What we need here is the pivot between a robot's crank and its drive rod. Zero is the crank's face on the rod's side.

The crank is 7 mm thick and has an 8 mm hole. On its far face, round that hole, a slot 9.1 wide, 17 long and 2 deep is open to the pin; nothing may stand out of it. On the rod's side come a 1.5 mm shim and then an 8 mm bearing, 6 wide, ending at 7.5 mm. A washer 1 mm thick caps the bearing.

The pin goes in from the far side once the rod is in place, but is tightened from the rod's side, so it must not turn meanwhile. The rod's load is up to 560 N, reversing. It works in the open air of a packing room. One per robot, 1,000 a year.

The pin enters from the far side and is tightened from the rod's side. Its head is 12 mm round and 2 thick, with two flats 9 mm apart, so it sinks flush into the slot and cannot turn there.

The journal is 7.99 mm all along, through crank, shim and bearing, and ends at 7.3. That is 0.2 short of the bearing's face, so an M5 screw and the washer clamp bearing, shim and crank against the head.

The M5 thread runs right through and leaves a 1.5 mm wall. With the rod's force 4.5 mm from the crank, the bending is 560 x 4.5 = 2.5 N m, and 2,500 / 43 mm³ is about 60 MPa, which stainless 303 carries. It does not rust at this open joint. I turn it from bar and mill the flats.

The model, in OpenSCAD:

```openscad
// Crank pin. Goes in from behind the crank, whose inner face is z = 0; its flats lie in a slot and hold it while the cap screw draws it tight.

$fn = 96;

PLAY = 0.02;
CRANK_T = 7;
CRANK_PIN_FLATS = 9;
PIN_COLLAR = 1.5;

journal = (8 - PLAY / 2) / 2;
top = PIN_COLLAR + 5.8;
chamfer = 0.3;
eps = 0.01;

module stud() {
    difference() {
        intersection() {
            rotate_extrude()
                polygon([
                    [0, -CRANK_T],
                    [6 - chamfer, -CRANK_T],
                    [6, -CRANK_T + chamfer],
                    [6, 2 - CRANK_T],
                    [journal, 2 - CRANK_T],
                    [journal, top - chamfer],
                    [journal - chamfer, top],
                    [0, top]
                ]);
            cube([14, CRANK_PIN_FLATS, 40], center = true);
        }
        translate([0, 0, -CRANK_T - eps])
            cylinder(d = 5, h = top + CRANK_T + 2 * eps);
    }
}

stud();
```
